Six screw terminals on the rear of a control box carry 12 V remote signals. They need a removable shield against fingers and dropped tools, which also carries a 67 × 15.4 mm legend.

Datum: the centre of the terminal block, at the panel's face. Sizes in mm.
- The block is 86 long. Seven barriers, 11 apart, 1.8 thick and 16.6 high, stand 15 out from the panel.
- Two posts at x −38.5 and +38.5 end 16 out from the panel, each with an M3 thread in its top.
- Wires leave upwards and downwards between the barriers and must stay free.
- A push of 10 N must not bring the shield onto a terminal screw; these stand 11.4 out.
- It must not conduct.
- Indoors, 0 to 40 °C; 1,000 a year.

The posts set the height and the wires need both long sides open, so a flat strip across the two posts is enough. It is 1 mm polycarbonate, which insulates and doesn't shatter. A steel-rule die cuts outline and holes in one stroke, and that cheap tool suits 1,000 a year.

The strip is 86 × 17.6 mm: as long as the block, and 0.5 mm beyond the barriers above and below. Its two 3.4 mm holes are 77 mm apart.

Across 77 mm the sheet is limp and bends by 1 mm under less than 2 N. That does no harm, because the barriers stand 1 mm beneath it. It lands on them, and from there it spans only 11 − 1.8 = 9.2 mm, with the terminal screws another 3.6 mm down.

The part in CadQuery (millimetres):

```python
"""Terminal cover. Its underside lies on z = 0, which is 16 mm out from the panel's face."""

import cadquery as cq

M3_CLEAR = 3.4
TB2_PITCH = 11
TB2_COVER = (86, 17.6)
PLATE_T = 1
PLATE_R = 0.5

result = (
    cq.Workplane("XY")
    .box(*TB2_COVER, PLATE_T, centered=(True, True, False))
    .edges("|Z")
    .fillet(PLATE_R)
    .faces(">Z")
    .workplane(origin=(0, 0, PLATE_T))
    .rarray(7 * TB2_PITCH, 1, 2, 1)
    .hole(M3_CLEAR)
)
```
